- One of two folding blades on a drone rotor that turns anticlockwise, seen from above.
- Datum: the blade's pivot axis, x outward, z up from the middle of the root. The rotor's axis is at x = −35.
- The pivot runs in a bronze bush, 12 mm outside and 10 long, pressed into the blade. Between the hub's washers the root has 11 mm; the washers are 24 mm across.
- A 2.5 mm aluminium tang is moulded into the root, from x = −11.5 to 43 and up to 26 wide. It has a hole for the bush and three 5 mm holes at x = 15, 24.5 and 34.
- Each blade lifts 100 N at 3,100 rpm, with at most 4.5 N m of drag torque about the rotor's axis.
- An antenna stands in the way at x = 444.
- Sun, rain, pesticide, grit.
- 20,000 a year.

Lift, pull and price meet in one moulding of glass-filled nylon. It is gated at a flat on the root's heel, so the fibres lie along the span, where the pull is.

The blade reaches 423 mm and clears the antenna by 21 mm. Its chord is widest, 84 mm, at x = 90 and narrows to 38 mm near the tip. Twist falls from 19° to 9°, because the tip moves faster and needs less angle. The last 8 mm turn up by 4 mm.

The eye is 32 mm across and 11 mm thick. Nylon flows through the tang's three holes and keys the two together. Small pin holes remain where the mould holds the tang in the middle.

The pull at full speed is estimated at 3.4 kN. Just beyond the tang the section is about 210 mm², so it sees 16 MPa. Lift bends it as well; I estimate 36 MPa in all, to be tested.

CAD program (FreeCAD, mm):

```python
"""Anticlockwise blade."""

import math
import FreeCAD as App
import Part
from FreeCAD import Vector

DRAFT = 1.5
BLADE_ROOT = 11
BLADE_EYE = 32
BUSH_D = 12
TANG_T, TANG_KEYS = 2.5, [(x, 0, 5) for x in (15, 24.5, 34)]  # the root is moulded over a tang and keyed through it, so that no nylon is over 6.2 thick
TANG_EDGE = [(43, 5), (35, 9), (14, 9), (6, 13), (-5, 13), (-11.5, 7)]
TANG_RESTS, TANG_STOPS, TANG_PIN = [(10, 4.5), (10, -4.5), (-9, 0)], [(-11.5, 4.5), (-11.5, -4.5)], 2.5  # where the mould's pins hold it, and square it
BUSH_SEAT, BLADE_HEEL = BUSH_D - 0.04, BLADE_EYE / 2 - 0.5
BLADE_ROWS = [(8, 13.5, -13.5, 0, 10.7, 0), (22, 14, -15.5, 1, 9, 0), (45, 21, -28, 6, 5.8, -0.4), (68, 26, -44, 19, 6, 0), (90, 28, -56, 19, 6.1, 0),
              (165, 27, -48, 18, 6.1, 0), (265, 23, -37, 14, 6, 0), (365, 17, -28, 11, 4.5, 0), (415, 14, -24, 9, 2.6, 0), (423, 10, -23, 9, 2, 4)]


def lean(depth, angle=DRAFT):
    return abs(depth) * math.tan(math.radians(angle))


def across_y(half):
    """An outline from its half at y > 0."""
    return [*half, *((x, -y) for x, y in reversed(half) if y)]


def pins(places, d, z0, z1, draft=0):
    """Round bosses or holes from z0 to z1, d across at z0; with draft they narrow on the way."""
    tip = d / 2 - lean(z1 - z0, draft)
    return [Part.makeCone(d / 2, tip, abs(z1 - z0), Vector(x, y, z0), Vector(0, 0, z1 - z0)) for x, y in places]


def blade_section(x, front, back, twist, thick, rise):
    """The aerofoil at x: its upper and lower points from the leading to the trailing edge, which both keep a land."""
    turn, sides = math.radians(twist), []
    camber, oval = 0.04 * (front - back) * min(twist / 6, 1), max(0, 1 - x / BLADE_ROWS[2][0])  # the neck is oval and blends into the aerofoil
    for way in (1, -1):
        points = []
        for t in (0, 0.03, 0.12, 0.3, 0.55, 0.8, 1):
            fullness = math.sqrt(t) * (2.6 * (1 - oval) * (1 - t) + 2 * oval * math.sqrt(1 - t))
            u, v = front - t * (front - back), 4 * camber * t * (1 - t) - 0.7 * camber + way * (0.5 + (thick / 2 - 0.5) * fullness)
            points.append(Vector(x, u * math.cos(turn), rise + u * math.sin(turn) + v))
        sides.append(points)
    return sides


def blade_spans():
    """The rows of the blade's three smooth stretches: up to the corner of the trailing edge, on to the tip, and the winglet."""
    widest = min(range(len(BLADE_ROWS)), key=lambda k: BLADE_ROWS[k][2])
    return BLADE_ROWS[:widest + 1], BLADE_ROWS[widest:-1], BLADE_ROWS[-2:]


def chord_spline(points):
    curve = Part.BSplineCurve()
    curve.interpolate(Points=points, Parameters=[0.0, 0.8, 2.0, 4.0, 6.5, 9.0, 11.0])
    return curve.toShape()


def aerofoil(row):
    upper, lower = blade_section(*row)
    return Part.Wire([chord_spline(upper), Part.makeLine(upper[-1], lower[-1]), chord_spline(lower), Part.makeLine(lower[0], upper[0])])


def make_blade_tang():
    points = [Vector(x, y, -TANG_T / 2) for x, y in across_y(TANG_EDGE)]
    tang = Part.Face(Part.makePolygon(points + points[:1])).extrude(Vector(0, 0, TANG_T))
    tang = tang.makeFillet(4, [e for e in tang.Edges if e.BoundBox.ZLength > TANG_T / 2])
    for x, y, d in TANG_KEYS:
        tang = tang.cut(Part.makeCylinder(d / 2, 2 * TANG_T, Vector(x, y, -TANG_T)))
    return tang


def make_blade_eye():
    """The eye, drafted both ways from its middle."""
    r, z = BLADE_EYE / 2, BLADE_ROOT / 2
    profile = [(0, -z), (lean(z) - r, -z), (-r, 0), (lean(z) - r, z), (0, z), (0, -z)]
    eye = Part.Face(Part.makePolygon([Vector(x, 0, h) for x, h in profile])).revolve(Vector(0, 0, 0), Vector(0, 0, 1), 360)
    # a flat for the gate
    heel = lean(BLADE_ROOT) - BLADE_HEEL
    side = [(-BLADE_HEEL, 0), (heel, BLADE_ROOT), (BLADE_EYE, BLADE_ROOT), (BLADE_EYE, -BLADE_ROOT), (heel, -BLADE_ROOT), (-BLADE_HEEL, 0)]
    keep = Part.Face(Part.makePolygon([Vector(x, -BLADE_EYE, h) for x, h in side])).extrude(Vector(0, 2 * BLADE_EYE, 0))
    return eye.common(keep)


def make_ccw_blade():
    blade = make_blade_eye()
    for rows in blade_spans():
        blade = blade.fuse(Part.makeLoft([aerofoil(row) for row in rows], True, False, False, 8))
    blade = blade.cut(Part.makeCylinder(BUSH_SEAT / 2, 2 * BLADE_ROOT, Vector(0, 0, -BLADE_ROOT)))  # for the bush
    blade = blade.cut(make_blade_tang())
    for places, start, way in ((TANG_RESTS, TANG_T / 2, 1), (TANG_RESTS[:2], -TANG_T / 2, -1), (TANG_STOPS, -0.3, -1)):
        for pin in pins(places, TANG_PIN, start, way * BLADE_ROOT, -1):
            blade = blade.cut(pin)
    return blade


result = make_ccw_blade()
Part.show(result)
```
